Air at 0.85 bar below atmosphere holds a small screw at the tip of a robot's nozzle, and this part joins the air line to that nozzle round a turning 4 mm bit. It hangs under an arm with an 11 mm hole. Downward from the arm's underside, a bit guide's M10 x 1 thread reaches 5 mm, the air fitting's axis lies at 10 mm, and the nozzle sleeve's 9 mm collar seats at 21 mm, with an M7 x 0.75 thread that goes 8 mm up from there. The fitting has an M5 thread 4 mm long and a 10 mm sealing face. It must be possible to point it another way, and sleeves are changed often. We need 300 a year.

Three threads meet in 21 mm of height, and two of them must be coaxial with the bit. Turning does this: both cores are drilled in one chucking. The material is 303 stainless, which cuts cleanly and stands repeated changes of the sleeve better than aluminium threads would.

The upper thread is 6.5 mm deep and the lower one 7.7 mm. Between them a 9 mm chamber leaves air room round the bit, and the port opens into it at 10 mm.

The outside is 18.5 mm, so the top face overlaps the arm's hole by 3.75 mm, and by 2.2 mm at the flat. Being round, the body can be clamped at any angle.

A gasket won't seal on a cylinder, so a flat is milled 7.7 mm from the axis. It is 10.2 mm wide, just enough for the fitting's 10 mm face, and leaves 3.2 mm of wall, or four turns of M5. The fitting's end stays 3.7 mm from the axis, clear of the bit.

CAD program (FreeCAD, mm):

```python
"""Vacuum body."""

import FreeCAD as App
import Part
from FreeCAD import Vector

RIGHT = Vector(1, 0, 0)
VACUUM_D = 18.5
VACUUM_L = 21
VACUUM_PORT = 10
GLAND_D = 10
GLAND_THREAD = 6.5
SLEEVE_D = 7
VACUUM_FLAT = 7.7  # seats the gasket of the M5 fitting


def turned(points):
    """A profile of (diameter, z) points revolved about z."""
    corners = [Vector(d / 2, 0, z) for d, z in points]
    profile = Part.Face(Part.makePolygon(corners + corners[:1]))
    return profile.revolve(Vector(0, 0, 0), Vector(0, 0, 1), 360)


body = turned([(GLAND_D, 0), (VACUUM_D, 0), (VACUUM_D, 1 - VACUUM_L), (VACUUM_D - 2, -VACUUM_L), (SLEEVE_D, -VACUUM_L), (SLEEVE_D, -13.3), (GLAND_D - 1, -12.7),
               (GLAND_D - 1, -GLAND_THREAD), (GLAND_D, -GLAND_THREAD)])
body = body.cut(Part.makeBox(VACUUM_D - VACUUM_FLAT, VACUUM_D, VACUUM_L, Vector(VACUUM_FLAT, -VACUUM_D / 2, -VACUUM_L)))
body = body.cut(Part.makeCylinder(5 / 2, VACUUM_D, Vector(0, 0, -VACUUM_PORT), RIGHT))  # M5 port

result = body.removeSplitter()
Part.show(result)
```
